- One of three equal gears that link the sun, the ring and the carrier in a valve actuator's planetary stage.
- Sun: 18 teeth. Ring: 72 inner teeth, shortened to 0.7 mm above the pitch line. Both have module 1, a 20° pressure angle and straight teeth.
- Its axis is 22.5 mm from the sun's.
- It turns on an 8 mm pin, on a wrapped bush of 8 × 10 × 12 mm that goes round with it.
- Along the pin there is 12.4 mm between the carrier's face and a loose washer. Sun and ring teeth cover this from 0.2 mm above the carrier's face.
- The carrier gives 50 Nm in normal work. A strong hand on a jammed valve makes it 160 Nm, shared by the three gears, in either direction.
- It turns slowly, in grease, at -30 to 70 °C.
- Yearly need: 9,000.

The ring and sun fix the tooth count: (72 − 18)/2 = 27. As (72 + 18)/3 is a whole number, three gears fit at equal spacing.

At 160 Nm each pin carries 160 Nm/(3 × 22.5 mm) = 2,370 N, and each of its gear's two meshes half of that. With a form factor of 0.35, the tooth root sees 1,185 N/(12 mm × 1 mm × 0.35) = 280 MPa, first on one side and then on the other. 42CrMo4 bears this, and nitriding hardens the flanks against wear.

The face is 12 mm wide. This supports the bush over its full length and leaves 0.4 mm of end play.

The blank is a plain turned ring, open at both ends, so the hob can run straight through. Between the 10 mm bore and the tooth roots 7.2 mm of steel is left, enough to take a pressed bush. The bore is ground after nitriding, to restore that fit.

The model, in build123d:

```python
"""Planet."""

from math import acos, cos, degrees, pi, radians, sin, tan
from build123d import *

PLANET_M = 1
PLANET_N = 27
PLANET_W = 12
BACKLASH, RING_ADDENDUM = 0.08, 0.7  # of the module; the inner teeth are short, to clear the planets' roots
SLEEVE_D = 10


def polar(r, angle):
    return r * cos(radians(angle)), r * sin(radians(angle))


def turned(profile, plane=Plane.XY, mode=Mode.ADD):
    """Revolves (r, z) points about the plane's z. A third number is the radius of the arc to that point, + clockwise."""
    with BuildSketch(Plane.XZ) as section:
        with BuildLine():
            for a, b in zip(profile, [*profile[1:], profile[0][:2]]):
                RadiusArc(a[:2], b[:2], b[2]) if len(b) > 2 else Line(a[:2], b)
        make_face()
    add(plane.location * Solid.revolve(section.sketch.face(), 360, Axis.Z), mode=mode)


def rod(d, start, end):
    return [(0, start), (d / 2, start), (d / 2, end), (0, end)]


def teeth(module, count, inner=False):
    """A 20 degree involute outline with a tooth on +x; inner: the hole in a ring, with a gap on +x."""
    pitch, lash = module * count / 2, BACKLASH * module * (-1 if inner else 1)
    base = pitch * cos(radians(20))
    root, tip = (pitch - RING_ADDENDUM * module, pitch + 1.25 * module) if inner else (pitch - 1.25 * module, pitch + module)
    roll = lambda r: degrees(tan(a := acos(min(base / r, 1))) - a)
    half = lambda r: degrees((pi * module / 2 - lash) / 2 / pitch) + roll(pitch) - roll(r)
    low, step = max(base, root), 360 / count
    flank = [low, (2 * low + tip) / 3, tip]
    edges = []
    for at in (k * step for k in range(count)):
        for side in (-1, 1):
            edges.append(Edge.make_three_point_arc(*[polar(r, at + side * half(r)) for r in flank]))
            if root < low:
                edges.append(Edge.make_line(polar(root, at + side * half(low)), polar(low, at + side * half(low))))
        edges.append(Edge.make_three_point_arc(*[polar(tip, at + k * half(tip)) for k in (-1, 0, 1)]))
        edges.append(Edge.make_three_point_arc(*[polar(root, at + a) for a in (half(low), step / 2, step - half(low))]))
    face = Face(Wire(edges))
    return face if face.normal_at().Z > 0 else -face


with BuildPart() as part:
    extrude(teeth(PLANET_M, PLANET_N), PLANET_W)
    turned(rod(SLEEVE_D, 0, PLANET_W), mode=Mode.SUBTRACT)

result = part.part
```
